At the inner end of each UAV wing a rib must close the section and locate the wing on the pod. Measured from the leading edge and the flat underside, the skins are 0.8 mm thick round a section 45 mm high, flat on top from y 73 to 123, and 22 mm high at its rear end, y 258. A sleeve of 32 mm outside diameter passes at y 131, z 21, and presses with up to 510 N, shared with a block behind the rib. A 10 mm pin at y 236, z 13 stops the wing from pitching, with up to 670 N. A connector of 22 × 9 mm, with two corners bevelled 3 mm, sits at y 186, z 18. Sleeve and pin rise outboard by 1 degree. Forty a year, for both wings.

Three things must sit in exact relation here: sleeve, pin and connector. Cutting all their holes in one laser pass gives that without a jig, and the same flat piece serves either wing.

It is birch plywood, 9 mm thick, where a rib that only held up skin could be far thinner. The pin needs the length: 670 N on 10 × 9 mm is 7.4 MPa. Even if the sleeve's whole 510 N came on this rib, it would bear at only 1.8 MPa.

Sleeve and pin holes have 0.3 mm of play for glue. Both are set at the height that their axes have in the middle of the rib's thickness. The connector's window repeats its bevelled corners, so that it cannot be bonded in upside down. This window is 22.3 × 9.3 mm, with the bevels moved out by the same 0.15 mm a side. Only 0.1 mm larger than the connector, it would be 0.2 mm short of the play that a laser cut through 9 mm plywood needs, and the connector might jam in it. A slot of 72 × 24 mm lightens the nose, and stops 17 mm short of the sleeve's hole.

The part in build123d (millimetres):

```python
"""Root rib."""

import math
from build123d import *

def sin(degrees):
    return math.sin(math.radians(degrees))


def cos(degrees):
    return math.cos(math.radians(degrees))


def tan(degrees):
    return math.tan(math.radians(degrees))


BOND = 0.1  # glue line
PLAY = 0.3  # across a bonded slot or bore that is laser-cut or printed
PLY_THICK = 9
ANHEDRAL = 1
PANEL = 1612
SWEEP = 44
NOSE_Z, NOSE_BOWS, LAND = 11, ((400, 4), (40, 16)), 1  # height of the leading edge; radius and angle of the bows under it; straight between bows
WING_T, TOP_BOWS, BACK_BOW = 45, ((150, 10), (90, 20), (40, 24)), (350, 14)  # the top is rolled in bows ahead of and behind its crest
SKIN, SKIN_END, SKIN_END_Z = 0.8, 258, 22
JOINER_Y = 131
JOINER_Z = 21
SLEEVE_HOLE = 32.3
WING_PLUG, WING_PIN = (186, 18), (236, 13)  # y, z in the root
PIN_D = 10
PLUG_W = 22
PLUG_H = 9
PLUG_KEY = 3
TAIL_T = 26
TAIL_BOWS = ((400, 7), (50, 17))


def leading_edge(x):
    return SWEEP * x / PANEL


def curl(bows, inset=0):
    """A sheet that leaves its flat at the origin and curls up: the run and rise of each bow's start, middle and end, and of the straight after it."""
    turned, run, rise, marks = 0, 0, inset, []
    for radius, angle, straight in bows:
        arc = [(run + (radius - inset) * (sin(a) - sin(turned)), rise + (radius - inset) * (cos(turned) - cos(a))) for a in (turned, turned + angle / 2, turned + angle)]
        turned += angle
        run, rise = arc[2][0] + straight * cos(turned), arc[2][1] + straight * sin(turned)
        marks += [arc, [arc[2], (run, rise)]] if straight else [arc]
    return marks


def round_nose(bows, high):
    """The bows with their straights, and a last one that stands upright at the given height."""
    bows, turned = [(*bow, LAND) for bow in bows], sum(angle for _, angle in bows)
    return [*bows, ((high - curl(bows)[-1][-1][1]) / cos(turned), 90 - turned, 0)]


def through(points):
    return Edge.make_three_point_arc(*points) if len(points) == 3 else Edge.make_line(*points)


def nose_edges(bows, inset, spot):
    """From the leading edge back to the flat; spot places a run and a rise."""
    return [through([spot(*mark) for mark in marks[::-1]]) for marks in curl(bows, inset)[::-1]]


def taper(bow, length, inset=0):
    """A bow and the straight after it, which together run so far along the chord."""
    radius, angle = bow
    return [(radius, angle, (length - (radius - inset) * sin(angle)) / cos(angle))]


def taper_edges(bow, length, inset, spot):
    return [through([spot(*mark) for mark in marks]) for marks in curl(taper(bow, length, inset), inset)]


WING_NOSE, TOP_NOSE, TAIL_NOSE = round_nose(NOSE_BOWS, NOSE_Z), round_nose(TOP_BOWS, WING_T - NOSE_Z), round_nose(TAIL_BOWS, TAIL_T / 2)
NOSE_RUN, TOP_RUN, TAIL_NOSE_RUN = (curl(bows)[-1][-1][0] for bows in (WING_NOSE, TOP_NOSE, TAIL_NOSE))
BACK_RUN = BACK_BOW[0] * sin(BACK_BOW[1]) + (WING_T - SKIN_END_Z - BACK_BOW[0] * (1 - cos(BACK_BOW[1]))) / tan(BACK_BOW[1])
CREST_END = SKIN_END - BACK_RUN


def wing_top(x, inset):
    """The top at station x, from the leading edge to the rear spar."""
    start = leading_edge(x) + TOP_RUN
    nose = nose_edges(TOP_NOSE, inset, lambda run, fall: (x, start - run, WING_T - fall))
    back = taper_edges(BACK_BOW, BACK_RUN, inset, lambda run, fall: (x, CREST_END + run, WING_T - fall))
    return [*nose, Edge.make_line((x, start, WING_T - inset), (x, CREST_END, WING_T - inset)), *back]


def wing_bottom(x, inset):
    start = leading_edge(x) + NOSE_RUN
    return [*nose_edges(WING_NOSE, inset, lambda run, rise: (x, start - run, rise)), Edge.make_line((x, start, inset), (x, SKIN_END, inset))]


def aerofoil(top, bottom, tail=()):
    """The face between a top and a bottom, closed behind through the points of tail."""
    corners = [top[-1] @ 1, *tail, bottom[-1] @ 1]
    return Face(Wire([*top, *(Edge.make_line(a, b) for a, b in zip(corners, corners[1:])), *bottom]))


def wing_room(x, inset=SKIN + BOND):
    return aerofoil(wing_top(x, inset), wing_bottom(x, inset))


def flat(face):
    """A section across the span, laid flat as y, z."""
    laid = Plane.YZ.offset(face.center().X).to_local_coords(face)
    return laid if laid.normal_at().Z > 0 else -laid


def connector_shell(more=0):
    """The wing connector's outline, long side along x; two bevelled corners key it."""
    with BuildSketch() as shell:
        Rectangle(PLUG_W, PLUG_H)
        chamfer(shell.vertices().group_by(Axis.X)[-1], PLUG_KEY)
        if more:
            offset(amount=more, kind=Kind.INTERSECTION)
    return shell.sketch


with BuildPart() as rib:
    with BuildSketch(Plane.YZ):
        add(flat(wing_room(PLY_THICK)))
        for (y, z), d in (((JOINER_Y, JOINER_Z), SLEEVE_HOLE), (WING_PIN, PIN_D + PLAY)):
            with Locations((y, z + PLY_THICK / 2 * tan(ANHEDRAL))):
                Circle(d / 2, mode=Mode.SUBTRACT)
        with Locations(WING_PLUG):
            add(connector_shell(PLAY / 2), mode=Mode.SUBTRACT)
        with Locations((62, 21)):
            SlotOverall(72, 24, mode=Mode.SUBTRACT)
    extrude(amount=PLY_THICK / 2, both=True)

result = rib.part
```
